On each side of a drone's camera, a yoke plate carries the tilt axis. Its outer face shows screw heads and leads, which need a housing.
- Datum: the yoke's outer face is z = 0, outward positive; the tilt axis is x = y = 0; x points to the tail.
- Yoke plate: PC-ABS, 1.5 mm thick, rounded to 7.2 mm radius at the front.
- Two 1.6 mm holes through it at (7, ±3.9) are free for locating.
- To be covered, on the motor's side only: two screw heads, 3 mm wide and 0.5 mm high, at 3.5 mm from the axis.
- A flat lead 4 mm wide, or a bundle about 1 mm thick, comes out at the axis and must leave toward the tail.
- Keep within z = 3, for the gimbal swings beside the body.
- The same piece should fit both sides: 120,000 a year.

The same piece has to serve left and right, so everything in it is symmetric about the x axis. It carries no load beyond a knock, and I mould it in PC-ABS, like the yoke that it is glued to.

- The outline follows the yoke's 7.2 mm round front and runs back to x = 10.4.
- It is 2.5 mm high, with 3° of draft and a 0.7 mm chamfer round the outside, so it does not catch.
- The room inside is 1.35 mm deep: 0.85 mm over the screw heads, and enough for the lead to turn toward the tail. That leaves 1.15 mm of wall over it.
- At the back, a notch 4.6 mm wide and 1.25 mm high lets out either the flat lead or the bundle.
- Two 1.5 mm pegs enter the yoke's holes by 1.2 mm, short of its inner face. They hold the position while the glue sets.

The part in OpenSCAD (millimetres):

```openscad
// Yoke cap. The round side housing; z = 0 is the yoke's outer face, and x points to the tail.

$fn = 96;
eps = 0.01;

SMALL_WALL = 1.15;
PITCH_Y = -57;
YOKE_R = 7.2;
YOKE_CAP_H = 2.5;
YOKE_CAP_END = -46.6;
YOKE_PEGS = [[7, -3.9], [7, 3.9]];
YOKE_NOTCH_W = 4.6;  // for the pitch motor's flat lead, 4 wide, or the camera's cores

CAP_DRAFT = 3;
POCKET_DRAFT = 15;
CORNER_R = 3;
CHAMFER = 0.7;
PEG_D = 1.5;

back = YOKE_CAP_END - PITCH_Y;

// The side's outline from root to tip, grown by root_grow and tip_grow all round.
module yoke_side(root, tip, root_grow, tip_grow) {
    rounds = [
        [0, 0, YOKE_R],
        [back - CORNER_R, -YOKE_R + CORNER_R, CORNER_R],
        [back - CORNER_R, YOKE_R - CORNER_R, CORNER_R]
    ];
    hull()
        for (c = rounds)
            translate([c[0], c[1], root])
                cylinder(h = tip - root, r1 = c[2] + root_grow, r2 = c[2] + tip_grow);
}

// The drafted outside, with its top edge chamfered by equal lengths along both faces.
module shell() {
    shoulder = YOKE_CAP_H - CHAMFER * cos(CAP_DRAFT);
    shoulder_grow = -shoulder * tan(CAP_DRAFT);
    hull() {
        yoke_side(0, shoulder, 0, shoulder_grow);
        yoke_side(shoulder, YOKE_CAP_H, shoulder_grow, -YOKE_CAP_H * tan(CAP_DRAFT) - CHAMFER);
    }
}

module pocket() {
    depth = YOKE_CAP_H - SMALL_WALL;
    yoke_side(-eps, depth,
              -SMALL_WALL + eps * tan(POCKET_DRAFT),
              -SMALL_WALL - depth * tan(POCKET_DRAFT));
}

// Where the leads leave a cap, at its back.
module yoke_notch() {
    translate([back - 2, -YOKE_NOTCH_W / 2, -1])
        cube([4, YOKE_NOTCH_W, YOKE_CAP_H - SMALL_WALL - 0.1 + 1]);
}

difference() {
    union() {
        difference() {
            shell();
            pocket();
        }
        for (at = YOKE_PEGS)
            translate([at[0], at[1], -1.2])
                cylinder(h = YOKE_CAP_H - 0.5 + 1.2, d = PEG_D);
    }
    yoke_notch();
}
```
